- The face to which hirers bolt their grippers, at the end of a robot arm. It is changed over often and gets knocked.
- Tool side: ISO 9409-1-50-4-M6, which has four M6 threads on a 50 mm circle, a 31.5 H7 recess and a 6 H7 pin hole on that circle.
- Reducer side: an output hub of 56 mm with eight M5 threads, 12 deep, on a 46 mm circle, starting at 22.5°. A hardened 5 mm dowel stands 8 mm proud, 23 mm behind the axis.
- The reducer's own screw heads, on a 69 mm circle, end 3 mm short of the hub's face. They don't turn.
- Nothing may stand out of the tool face.
- Peak torque 137 N m, either way; payload 8 kg.
- A mark at the rear shows the zero position.
- 300 a year.

Hirers will strip aluminium threads, so this is C45, turned from a sawn slice and blackened.

Two screw patterns share one disc, on circles of 46 and 50 mm. The M5 heads are sunk 5.5 deep from the tool face, between the M6 threads, and about 2 mm of steel remains between neighbouring holes. That tight spot is another reason for steel.

The disc is 74 across and 14 thick. The standard's rim is 63, so grippers must centre on the recess. A recess of 56, 2 deep, centres it on the hub and still leaves 1 mm over the reducer's fixed screw heads.

Eight M5 screws of class 12.9 hold 8 × 9 kN × 0.12 × 0.023 m = 199 N m by friction, against 137. The dowel only sets the angle, and its hole runs through.

On the tool side the 31.5 recess is 6 deep, with a 20 mm hole through the middle. A 4 mm notch in the rim marks zero.

The model, in build123d:

```python
"""Tool flange."""

import math
from collections import namedtuple
from functools import cache
from build123d import *

LEAD_IN = 0.6  # chamfer at the mouth of each seat
PILOT_PLAY = 0.02
DRILL_POINT, JIG_DRILL_POINT = 140, 118
PITCH = {3: 0.5, 4: 0.7, 5: 0.8, 6: 1, 8: 1.25, 10: 1.5, 12: 1.75, 14: 2}
TAP_DRILL = {3: 2.5, 4: 3.3, 5: 4.2, 6: 5, 8: 6.8, 10: 8.5, 12: 10.2, 14: 12}
CLEAR = {3: 3.4, 4: 4.5, 5: 5.5, 6: 6.6, 8: 9, 10: 11, 12: 13.5, 14: 15.5}  # ISO 273, medium
ZERO_NOTCH = 4
UP = (0, 0, 1)
DOWN = (0, 0, -1)
LEFT = (0, 1, 0)
FRONT = (1, 0, 0)
J4_SEAL = (25, 40)
Wave = namedtuple("Wave", "flange flange_t circle pilot pilot_h body body_l output output_l out_circle pitch hub")
J4_GEAR = Wave(100, 10, 89, 72, 5, 77, 36, 56, 41, 46, 63.5, J4_SEAL[0])  # the reducer; only output, the hub's diameter, and out_circle, its screws' circle, are used here
FLANGE_D, FLANGE_T, FLANGE_REGISTER = 74, 14, 2
FLANGE_SCREW = 5
FLANGE_DOWEL = (5, 16)
TOOL_CIRCLE, TOOL_RECESS, TOOL_RECESS_H, TOOL_PIN = 50, 31.5, 6, 6  # ISO 9409-1-50-4-M6


def facing(point, out):
    """A place whose z looks along out."""
    ahead = Vector(LEFT if abs(out[0]) > 0.95 else FRONT)
    return Location(Plane(point, ahead - Vector(out) * ahead.dot(Vector(out)), out))


def polar(r, degrees):
    return r * math.cos(math.radians(degrees)), r * math.sin(math.radians(degrees))


def ring(d, count, start=0):
    return [polar(d / 2, start + 360 * k / count) for k in range(count)]


def on_level(points, z, centre=(0, 0)):
    return [(centre[0] + u, centre[1] + v, z) for u, v in points]


def nearest(shapes, *points):
    return [shapes.sort_by_distance(p)[0] for p in points]


def half_section(*points):
    """(radius, z) corners of a round piece."""
    with BuildSketch(Plane.XZ) as section:
        Polygon(*points, align=None)
    return section.sketch


Holes = namedtuple("Holes", "kind d depth out at")


def drilled_depth(holes):
    return holes.depth + (3 * PITCH[holes.d] if holes.kind == "tap" else 1.5)


def cut(*groups):
    """Takes groups of holes out of the part that is being built."""
    for holes in groups:
        r, deep = holes.d / 2, -holes.depth
        wall = [(r, 0), (r, deep), (0, deep)]
        if holes.kind in ("tap", "ream"):
            core, floor = (TAP_DRILL[holes.d] if holes.kind == "tap" else holes.d - 0.2) / 2, -drilled_depth(holes)
            wall = [(r, 0), (r, deep), (core, deep), (core, floor), (0, floor - core / math.tan(math.radians(DRILL_POINT / 2)))]
        if holes.kind == "blind":
            wall[-1] = (0, deep - r / math.tan(math.radians(JIG_DRILL_POINT / 2)))
        above = LEAD_IN * (holes.kind == "plug")  # 0 here: this part has no plug holes
        if holes.kind in ("seat", "ream", "plug"):
            wall = [(r + LEAD_IN + above, above), (r, -LEAD_IN), *wall[1:]]
        with BuildPart(mode=Mode.PRIVATE) as tool:
            revolve(half_section((0, above), *wall), Axis.Z)
        with Locations(*[facing(p, holes.out) for p in holes.at]):
            add(tool.part, mode=Mode.SUBTRACT)


BREAK = 0.5


def chamfered(points, *at, size=BREAK):
    """A half section with the listed corners broken."""
    with BuildSketch(Plane.XZ) as section:
        Polygon(*points, align=None)
        chamfer(nearest(section.vertices(), *[points[k] for k in at]), size)
    return section.sketch


FLANGE_SEAT = Holes("seat", J4_GEAR.output, FLANGE_REGISTER, UP, [(0, 0, FLANGE_T)])
TOOL_SEAT = Holes("seat", TOOL_RECESS, TOOL_RECESS_H, DOWN, [(0, 0, 0)])
FLANGE_EYE = Holes("sink", 20, FLANGE_T, DOWN, TOOL_SEAT.at)
TOOL_TAPS = Holes("tap through", 6, FLANGE_T, DOWN, on_level(ring(TOOL_CIRCLE, 4, 45), 0))
TOOL_DOWEL = Holes("ream", TOOL_PIN, 7, DOWN, [(TOOL_CIRCLE / 2, 0, 0)])
FLANGE_SINKS = Holes("sink", 9, 5.5, DOWN, on_level(ring(J4_GEAR.out_circle, 8, 22.5), 0))
FLANGE_BOLTS = Holes("drill", CLEAR[FLANGE_SCREW], FLANGE_T - FLANGE_REGISTER, DOWN, FLANGE_SINKS.at)
FLANGE_DOWEL_BORE = Holes("seat", FLANGE_DOWEL[0] + PILOT_PLAY, FLANGE_BOLTS.depth, DOWN, [(-J4_GEAR.out_circle / 2, 0, 0)])
FLANGE_NOTCH = Holes("sink", ZERO_NOTCH, 5, DOWN, [(-FLANGE_D / 2, 0, 0)])


@cache
def make_tool_flange():
    with BuildPart() as flange:  # tool face at z = 0: ISO 9409-1-50-4-M6
        revolve(chamfered([(0, 0), (FLANGE_D / 2, 0), (FLANGE_D / 2, FLANGE_T), (0, FLANGE_T)], 1, 2), Axis.Z)
        cut(FLANGE_SEAT, TOOL_SEAT, FLANGE_EYE, TOOL_TAPS, TOOL_DOWEL, FLANGE_SINKS, FLANGE_BOLTS, FLANGE_DOWEL_BORE, FLANGE_NOTCH)
    return flange.part


result = make_tool_flange()
```
